- Closes the face window of a robot's head. Lit dots behind it must show as eyes, and the rest of the inside must stay dark.
- Heights from the floor, depths ahead of the head's side seam.
- The face is a 2.5 mm shell. At 1,385 mm its outside is 107 mm ahead in the middle and 101 mm to each side at the seam, curved in both directions.
- Window: 1,322 to 1,408 mm high, 168 mm wide near the top and 154 mm near the bottom.
- The LED board stands with its back 75 mm ahead. It is 116 mm wide and 1.6 mm thick, and reaches from 1,346 to 1,408 mm high. The board and the inside of the head are black.
- A support inside the head, 1,370 to 1,382 mm high, reaches 30 mm ahead at the sides.
- Fixed from inside, with nothing visible in front. Guests touch it and staff wipe it.
- 100 a year.

Smoked acrylic passes the light of bright LEDs and hides a black interior, so the pane needs no separate eye holes. It has to lie against a double-curved face, so I form it to the shell's inner surface as a 2 mm pane, with 0.15 mm left for glue.

The pane is bonded from behind and its edge never shows. That allows a plain trim: 1,316 to 1,414 mm high and at most 90 mm to each side. It laps the window by 6 mm at top and bottom and at the upper corners.

Towards the sides the face curves back to the seam. I let the pane come no nearer to it than 32 mm. At the support's height the 90 mm limit ends it sooner, about 36 mm ahead, which leaves 6 mm to the support. In the middle its inner face is about 102 mm ahead, well clear of the LED board. It comes closest at the board's lower corners, where about 2 mm remain.

The part in build123d (millimetres):

```python
"""Visor. Y is the height from the floor, Z the depth ahead of the head's side seam."""

import functools
import math
from bisect import bisect
from itertools import accumulate
from build123d import *

THIN_WALL = 2.5
PANEL_T = 2
FIT = 0.15
DRAFT = 2
SKIRT = [(-20, 263, 263, 263, 2, 0), (75, 270, 270, 270, 2, 0), (165, 269, 269, 269, 2, 0), (325, 245, 245, 245, 2, 0),
         (470, 214, 212, 212, 2, 0), (680, 160, 150, 150, 2, 0), (760, 137, 124, 123, 2.05, 0), (850, 114, 97, 94, 2.1, 0),
         (930, 105, 84, 80, 2.2, 0), (960, 105, 83, 79, 2.2, 0)]
TORSO = [(912, 104, 84, 80, 2.2, 0), (930, 105, 84, 80, 2.2, 0), (955, 109, 85, 80, 2.2, 0), (1018, 129, 95, 84, 2.3, 7),
         (1060, 138, 104, 87, 2.35, 17), (1105, 142, 109, 89, 2.4, 25), (1150, 138, 104, 88, 2.4, 19), (1195, 134, 86, 81, 2.4, 6),
         (1224, 130, 67, 68, 2.4, 0), (1237, 116, 58, 60, 2.3, 0), (1244, 86, 54, 55, 2.2, 0), (1252, 60, 50, 51, 2, 0),
         (1270, 48, 48, 48, 2, 0), (1295, 47, 47, 47, 2, 0), (1315, 47, 47, 47, 2, 0)]
HEAD = [(1282, 30, 32, 29, 2, 0), (1293, 60, 65, 57, 2.05, 0), (1305, 76, 82, 71, 2.1, 0), (1322, 89, 95, 85, 2.15, 0),
        (1345, 97, 103, 98, 2.2, 0), (1385, 101, 107, 109, 2.2, 0), (1412, 99, 104, 107, 2.2, 0), (1434, 93, 97, 100, 2.2, 0),
        (1455, 80, 83, 86, 2.15, 0), (1470, 62, 64, 66, 2.1, 0), (1480, 36, 37, 38, 2, 0), (1484, 5, 5, 5, 2, 0)]
BUST_X, BUST_SPREAD = 60, 42
VISOR_TOP = 1408
VISOR_BOTTOM = 1322
VISOR_CORNERS = ((84, 1401), (77, 1336))
VISOR_LAP, VISOR_RIM = 6, 32


def upright(rows, front):
    """One half's sections: centre (u, v), angle, half width, height over the seam, fullness, bust."""
    return tuple((0, z, 0, half, ahead if front else behind, n, bust * front) for z, half, ahead, behind, n, bust in rows)


SKIRT_FRONT, SKIRT_BACK, TORSO_FRONT, TORSO_BACK, HEAD_FRONT, HEAD_BACK = (upright(r, f) for r in (SKIRT, TORSO, HEAD) for f in (True, False))


@functools.cache
def fair(rows):
    """A cubic spline through the rows: the section at any share of the length, and that length."""
    steps = [math.hypot(b[0] - a[0], b[1] - a[1], max(abs(b[3] - a[3]), abs(b[4] - a[4]))) for a, b in zip(rows, rows[1:])]
    run, bends = [0, *accumulate(steps)], [[0] * len(rows[0]) for _ in rows]
    for _ in range(40):
        for k, (g, h) in enumerate(zip(steps, steps[1:]), 1):
            bends[k] = [(6 * ((c - b) / h - (b - a) / g) - g * p - h * q) / (2 * (g + h)) for a, b, c, p, q in zip(*rows[k - 1:k + 2], bends[k - 1], bends[k + 1])]
        bends[0], bends[-1] = bends[1], bends[-2]

    def row(share):
        k = min(max(bisect(run, share * run[-1]) - 1, 0), len(steps) - 1)
        t = (share * run[-1] - run[k]) / steps[k]
        return [a + (b - a) * t - steps[k] ** 2 / 6 * t * (1 - t) * ((2 - t) * p + (1 + t) * q) for a, b, p, q in zip(*rows[k:k + 2], *bends[k:k + 2])]
    return row, run[-1]


def spot(rows, share, turn, draft):
    u, v, angle, half, high, n, bust = fair(rows)[0](share)
    c, s = math.cos(turn), math.sin(turn)
    r = (abs(c) ** n + abs(s) ** n) ** (-1 / n)
    x = r * c * (half - math.tan(math.radians(draft)) * high * r * s)
    swell = bust * s * s * sum(math.exp(-((x - side * BUST_X) / BUST_SPREAD) ** 2) for side in (-1, 1))
    return Vector(u + x * math.cos(math.radians(angle)), v + x * math.sin(math.radians(angle)), high * r * s + swell)


def skin(rows, share, turn, depth=0.0, draft=DRAFT):
    """The point at that depth under the skin, and the skin's outward normal."""
    at = lambda a, b: spot(rows, share + a, turn + b, draft)
    normal = (at(1e-4, 0) - at(-1e-4, 0)).cross(at(0, 1e-3) - at(0, -1e-3)).normalized()
    centre = Vector(*fair(rows)[0](share)[:2])
    normal *= math.copysign(1, normal.dot(at(0, 0) - centre))
    return at(0, 0) - normal * depth, normal


def section(rows, share, depth, plinth, whole):
    count = 24
    if whole:
        points = [skin(rows, share, 2 * math.pi * k / count, depth, 0)[0] for k in range(count)]
    else:
        points = [skin(rows, share, math.pi * k / count, depth)[0] for k in range(count + 1)]
        points[0].Z = points[-1].Z = 0
    u, v, angle = fair(rows)[0](share)[:3]
    way = Vector(-math.sin(math.radians(angle)), math.cos(math.radians(angle)))
    if share in (0, 1):  # both ends are flat
        points = [p - way * way.dot(p - points[0]) for p in points]
    curve = Edge.make_spline(points, periodic=whole, parameters=list(range(count + 1)))
    if whole:
        return Wire([curve])
    flare = (points[0] - points[-1]).normalized() * plinth * math.tan(math.radians(DRAFT))
    foot = [points[-1] - flare - Vector(0, 0, plinth), points[0] + flare - Vector(0, 0, plinth)] if plinth else []
    corners = [points[-1], *foot, points[0]]
    return Wire([curve, *(Edge.make_line(a, b) for a, b in zip(corners, corners[1:]))])


@functools.cache
def body(rows, depth=0.0, plinth=0, whole=False):
    """The solid under the skin from that depth on: half a body on its seam, carried on below it by the plinth, or a whole one."""
    count = min(max(round(fair(rows)[1] / 10), 16), 44) if len(rows) > 3 else 1
    return Solid.make_loft([section(rows, k / count, depth, plinth, whole) for k in range(count + 1)])


def slab(x0, x1, y0, y1, z0=-50, z1=400):
    return Solid.make_box(x1 - x0, y1 - y0, z1 - z0, Plane((x0, y0, z0)))


with BuildPart() as visor:
    add(slab(-VISOR_CORNERS[0][0] - VISOR_LAP, VISOR_CORNERS[0][0] + VISOR_LAP, VISOR_BOTTOM - VISOR_LAP, VISOR_TOP + VISOR_LAP, VISOR_RIM))
    add(body(HEAD_FRONT, THIN_WALL + FIT, 10), mode=Mode.INTERSECT)
    add(body(HEAD_FRONT, THIN_WALL + FIT + PANEL_T, 20), mode=Mode.SUBTRACT)

result = visor.part
```
